Design the body of the first link of a pod-handling arm. It carries the elbow and encloses a belt drive. Measure from the shoulder axis and the link's underside.

- Shoulder hub, below: Ø95 flange, Ø73.97 spigot 4 mm long, four M4 on Ø87.
- Elbow, 195 mm away: a Ø83 cap below with six M4 on Ø66 and a Ø4 dowel; a Ø43.97 shaft flange enters the link.
- Fixed pulley at the shoulder: Ø80 flange, its lower face 6 mm up.
- Two Ø38 idler rollers, seated 6 mm up. Their M6 countersunk screws come from below at (104.5, 22.5) and (137.5, −21.2); each roller's axis circles its screw at 1.5 mm.
- A screwed and dowelled cover closes the link 38 mm up.
- Folded, the elbow end must clear a bracket 246 mm from the shoulder axis.

The shoulder sees 50 N m of tilt, the elbow 23 N m from the pod, and the belt pulls the joints together with about 1,000 N. Cleanroom; 150 a year.

Tilt and belt pull both try to bend the two joint axes out of parallel. A deep tray resists that, so I pocket the link from 6061-T6 plate and finish both joint bores in one set-up. Anodising keeps it clean.

The tray is 38 mm high with a 6 mm floor, which is where the idlers sit. It tapers from 95 mm at the shoulder to 89 mm at the elbow, and its end lies 239.5 mm out, 6.5 mm short of the bracket. The side walls are 9.5 mm thick and take the cover's M4 threads.

Round the pulley the pocket opens to Ø81, leaving a 7 mm wall, so the cover has M3 screws there. The floor is sunk 0.7 mm under the pulley's flange to let it turn free. Each idler gets a Ø42 pocket: 19 mm of roller plus 1.5 mm of throw leaves 0.5 mm. This thins the outer wall to about 2.4 mm at one roller.

The model, in CadQuery:

```python
"""Link 1 body."""

import math
import cadquery as cq

LEAD, SMALL_LEAD = 0.5, 0.3  # lead-in on bores, spigots and shaft ends
TIGHT, SLIP = 0.02, 0.02  # interference of pressed pins and rings; play of dowels and keyed shaft ends
GAP = 0.5  # radial clearance round the fixed pulley's flange
PITCH = {2: 0.4, 2.5: 0.45, 3: 0.5, 4: 0.7, 5: 0.8, 6: 1}
CLEAR = {2: 2.4, 2.5: 2.9, 3: 3.4, 4: 4.5, 5: 5.5, 6: 6.6, 8: 9}
COUNTERSINK = 2.24  # ISO 10642 head, in screw diameters
DOWEL = 4
DOWEL_DEPTH = 8
REAM_STOCK = 0.2
THREAD_DEPTH = {"hub": 11, "cover 1": 9.5}  # of blind holes


def ring(pcd, count, start=0):
    """Places on a bolt circle."""
    turns = [math.radians(start + 360 * k / count) for k in range(count)]
    return [(pcd / 2 * math.cos(a), pcd / 2 * math.sin(a)) for a in turns]


def both(*places):
    """Each place and its mirror image across x."""
    return [(x, side * y) for x, y in places for side in (1, -1)]


LINK = 195  # shoulder to elbow, and elbow to wrist
LINK1_H = 38
HUB_PILOT = 74
HUB_BOLTS = ring(87, 4)
IDLERS1, IDLER1_THROW, IDLER1_ROOM, IDLER1_SCREW = [(103, 22.5), (136, -21.2)], 1.5, 42, 6
BIG_FLANGE = 80
CAP_PCD = 66
CAP_BOLTS, CAP_DOWEL = ring(CAP_PCD, 6), ring(CAP_PCD, 1, 90)[0]
STEM_FLANGE_D = 44
FLOOR1 = 6
LINK1_ENDS, LINK1_WALL = (95, 89), 9.5  # widths at shoulder and elbow
PULLEY_ROOM, FLANGE_RELIEF = BIG_FLANGE + 2 * GAP, 0.7  # round and under the fixed pulley's flange


def on_wall(x, inset):
    """A place in the side wall of link 1."""
    return x, (LINK1_ENDS[0] + (LINK1_ENDS[1] - LINK1_ENDS[0]) * x / LINK) / 2 - inset


COVER1_INSET = 5.2
COVER1_BOLTS = [*both(*[on_wall(x, COVER1_INSET) for x in (25, 65, 170)]), on_wall(132, COVER1_INSET), both(on_wall(105, COVER1_INSET))[1],
                (LINK + LINK1_ENDS[1] / 2 - COVER1_INSET, 0)]  # clear of the idlers
COVER1_RIM_BOLTS = [ring(LINK1_ENDS[0] - 8, 1, turn)[0] for turn in (130, 180, 230)]  # in the thin wall round the fixed pulley
COVER1_DOWELS = [on_wall(45, COVER1_INSET), both(on_wall(85, COVER1_INSET))[1]]


def top(part, z, places):
    """Places on a face that looks along +z."""
    return part.copyWorkplane(cq.Workplane("XY", origin=(0, 0, z))).pushPoints(places)


def under(part, z, places=((0, 0),)):
    """Places on a face that looks along -z."""
    plane = cq.Plane(origin=(0, 0, z), xDir=(1, 0, 0), normal=(0, 0, -1))
    return part.copyWorkplane(cq.Workplane(plane)).pushPoints([(x, -y) for x, y in places])


def led_hole(at, d, depth, lead):
    """A hole with a 45 degree lead-in."""
    return at.cskHole(d, d + 2 * lead, 90, depth)


def tapped(at, m, depth, spare=3):
    """A blind thread, drilled some pitches deeper."""
    return at.cboreHole(m - PITCH[m], m, depth, depth + spare * PITCH[m])


def link_shape(big, small, z=0):
    """Two round ends, a link's length apart, and their tangents."""
    a = math.asin((big - small) / 2 / LINK)
    p, q = (big / 2 * math.sin(a), big / 2 * math.cos(a)), (LINK + small / 2 * math.sin(a), small / 2 * math.cos(a))
    return (
        cq.Workplane("XY", origin=(0, 0, z))
        .moveTo(*p)
        .threePointArc((-big / 2, 0), (p[0], -p[1]))
        .lineTo(q[0], -q[1])
        .threePointArc((LINK + small / 2, 0), q)
        .close()
    )


IDLER1_BOLTS = [(x + IDLER1_THROW, y) for x, y in IDLERS1]


def at_link_end(places):
    return [(LINK + x, y) for x, y in places]


def link_1_room():
    """The link's shape less its wall, widened round the fixed pulley and the idlers."""
    floor = cq.Workplane("XY", origin=(0, 0, FLOOR1))
    return (
        link_shape(*[w - 2 * LINK1_WALL for w in LINK1_ENDS], z=FLOOR1)
        .extrude(LINK1_H)
        .union(floor.circle(PULLEY_ROOM / 2).extrude(LINK1_H))
        .union(floor.pushPoints(IDLER1_BOLTS).circle(IDLER1_ROOM / 2).extrude(LINK1_H))
    )


body = link_shape(*LINK1_ENDS).extrude(LINK1_H).cut(link_1_room())
body = led_hole(under(body, 0), HUB_PILOT, FLOOR1, LEAD)
body = led_hole(under(body, 0, [(LINK, 0)]), STEM_FLANGE_D, FLOOR1, LEAD)
body = tapped(under(body, 0, HUB_BOLTS), 4, THREAD_DEPTH["hub"])
body = under(body, 0, at_link_end(CAP_BOLTS)).hole(4, FLOOR1)
body = under(body, 0, IDLER1_BOLTS).cskHole(CLEAR[IDLER1_SCREW], COUNTERSINK * IDLER1_SCREW, 90, FLOOR1)
body = led_hole(under(body, 0, at_link_end([CAP_DOWEL])), DOWEL + SLIP, FLOOR1, SMALL_LEAD)
body = tapped(top(body, LINK1_H, COVER1_BOLTS), 4, THREAD_DEPTH["cover 1"])
body = tapped(top(body, LINK1_H, COVER1_RIM_BOLTS), 3, THREAD_DEPTH["cover 1"])

# reamed holes that pins are pressed into, drilled 1 deeper
body = led_hole(top(body, LINK1_H, COVER1_DOWELS), DOWEL - TIGHT, DOWEL_DEPTH, SMALL_LEAD)
body = top(body, LINK1_H, COVER1_DOWELS).hole(DOWEL - REAM_STOCK, DOWEL_DEPTH + 1)

# relief under the fixed pulley's flange
relief = cq.Workplane("XY", origin=(0, 0, FLOOR1 - FLANGE_RELIEF)).circle(PULLEY_ROOM / 2).extrude(FLANGE_RELIEF)
body = body.cut(relief, clean=False)

result = body
```
